Gripper jaws on a school robot need a gripping surface that holds a can of 100 g while each of the two jaws presses with only 1.1 N. The surface is glued to a soft foam layer already lying in the jaw: a hollow curve of 20.5 mm radius, 77° long and 14 mm high. Cans are smooth painted metal, 53 to 66 mm in diameter. At two per robot, 200 are needed a year, and there is no money for moulds.

Two jaws at 1.1 N must hold 0.98 N, so the friction has to be at least 0.98/(2 × 1.1) = 0.45. Natural rubber on a clean can should give about 0.6, which is to be tested on painted cans.

A moulded pad would need a tool, so this is a plain strip, laser-cut from 1 mm sheet. It is cut flat and laid into the curve by hand, where the glue holds it. At 1 mm it bends easily to a 20 mm mean radius and lets the foam beneath give way to the can.

The strip is 14 mm high, like the foam, and spans 91°, about 32 mm when flat. It starts level with the foam at one end and runs 14° past it at the other.

CAD program (build123d, mm):

```python
"""Rubber facing."""

from build123d import *

JAW_R = 22
PAD_H = 14
FOAM_T = 1.5
FACING_T = 1
PAD_FROM = 47
FACING_TO = 138
outer_r = JAW_R - FOAM_T
thickness = FACING_T
end = FACING_TO

with BuildPart() as layer:
    with BuildSketch(Plane.XZ):
        with Locations((outer_r - thickness / 2, 0)):
            Rectangle(thickness, PAD_H)
    revolve(axis=Axis.Z, revolution_arc=end - PAD_FROM)

result = layer.part
```
